Ultrasonic sensors watch for obstacles from the sloping end faces of an outdoor robot. The part to design holds one sensor behind such a face.

- The face is 2 mm sheet at 45°, leaning back as it rises, with a 44 mm hole. Datum: the hole's centre on the outer face.
- The sensor must look out level. It has a 20 mm body that reaches 16 mm back from a 23 mm flange.
- Its face must be sheltered from rain and knocks, with nothing in front of it.
- The next hole is 92 mm to the side. Behind the sheet, keep less than 24 mm below the datum, where a bar lies.
- The part goes in from behind, and must keep water out round the hole.
- No load but hose water.
- Six go into each robot: 360 a year.

A level sensor behind a 45° face needs a slanted tunnel, which is awkward to mill and, at 360 a year, not worth a mould with a slanting core. Sintered PA12 makes it in one piece.

The tunnel runs level and is oval, 39 mm wide and 27.6 mm high inside. The sensor sits in a 20.2 mm hole in a floor 4 mm thick, 18 mm back from the middle of the sheet. That shelters its face, and the oval leaves the beam more room to the sides than up and down. The sensor's flange is bedded in silicone on the floor, which holds the sensor and seals the gap round its body.

A 43.6 mm disc fills the sheet's hole and ends flush outside. Behind it a 54 mm flange, 2 mm thick, gives a ring about 5 mm wide to bond to the back of the sheet. The bond holds the cup and seals it, so there are no screws through the face. The flange's lowest point is 22 mm below the datum and clears the bar.

The part in OpenSCAD (millimetres):

```openscad
// Sonar cup, drawn with the sheet laid flat: the datum is the origin, z points out of the sheet and y up its slope.

$fn = 96;

DECK_T = 2;
CUP_D = 44;
eps = 0.01;

module boss(z, d, high) {
    translate([0, 0, z]) cylinder(d = d, h = high);
}

module ellipse(rx, ry) {
    scale([1, ry / rx]) circle(r = rx);
}

module at_cup_floor() {
    translate([0, 0, -DECK_T / 2]) rotate([45, 0, 0]) translate([0, 0, -18]) children();
}

module sonar_cup() {
    difference() {
        union() {
            intersection() {
                at_cup_floor()
                    translate([0, 0, -4]) linear_extrude(50) ellipse(22, 16.5);
                translate([-50, -50, -DECK_T - 1 - 100]) cube(100);
            }
            boss(-DECK_T - 2, CUP_D + 10, 2 + eps);
            boss(-DECK_T, CUP_D - 0.4, DECK_T);
        }
        at_cup_floor() {
            linear_extrude(50) ellipse(19.5, 13.8);
            translate([0, 0, -4 - eps]) cylinder(d = 20.2, h = 4 + 2 * eps);
        }
    }
}

sonar_cup();
```
